Inside each of a carrier's twelve wheels, this piece keeps the inner rings of two 6204 bearings apart while nuts on the axle clamp the stack with up to 20 kN. The bearings sit against shoulders 56 mm apart, and between them the hub has a rough cast bore of 40 mm. The piece may touch only the inner rings, which are 28.6 mm outside. Bearings and seals go in first; then a 19.95 mm axle with a thinner M16 thread on its end is pushed through blind, so the piece must not drop out of its way. With 300 carriers a year that makes 3,600.

Length comes first: 56 mm, the same as between the hub's shoulders, so clamping the axle doesn't load the bearings sideways. At 3,600 a year it is a job for a lathe, from hollow S235 bar, zinc plated against damp.

The ends are 28 mm outside, inside the edge of the inner rings. A plain tube of that size would lie 6 mm low in the 40 mm bore and block the axle. So a collar of 37 mm, 6 mm wide, is left standing at the middle, and the piece can drop only 1.5 mm.

The bore is 21 mm and opens to 23.5 mm at each end over 2 mm. Even with the piece 1.5 mm low, the top of that mouth is 10.25 mm above the axle's centre, and the axle's radius is just under 10. The axle enters and lifts the piece into line. The end faces keep 182 mm², so 20 kN gives 110 MPa.

The part in build123d (millimetres):

```python
"""Inner spacer."""

from build123d import *

HUB_L = 100
B6204 = (20, 47, 14)
SEAL_ROOM = 8
BEARING_SPAN = HUB_L - 2 * (B6204[2] + SEAL_ROOM)
SPACER_BORE = 21
INNER_D, INNER_COLLAR, INNER_MOUTH = 28, (37, 6), 23.5  # the inner spacer: its collar centres it in the hub, and its mouth catches the axle


def turned(*profile):
    """A solid of revolution about z, from points (diameter, z)."""
    with BuildPart(mode=Mode.PRIVATE) as body:
        with BuildSketch(Plane.XZ):
            Polygon(*[(d / 2, z) for d, z in profile], align=None)
        revolve(axis=Axis.Z)
    return body.part


INNER_PROFILE = [(INNER_COLLAR[0], INNER_COLLAR[1] / 2), (INNER_D, INNER_COLLAR[1] / 2), (INNER_D, BEARING_SPAN / 2)]
INNER_LEAD = [(INNER_MOUTH, BEARING_SPAN / 2), (SPACER_BORE, BEARING_SPAN / 2 - 2)]

half = INNER_PROFILE + INNER_LEAD

result = turned(*half, *[(d, -z) for d, z in reversed(half)])
```
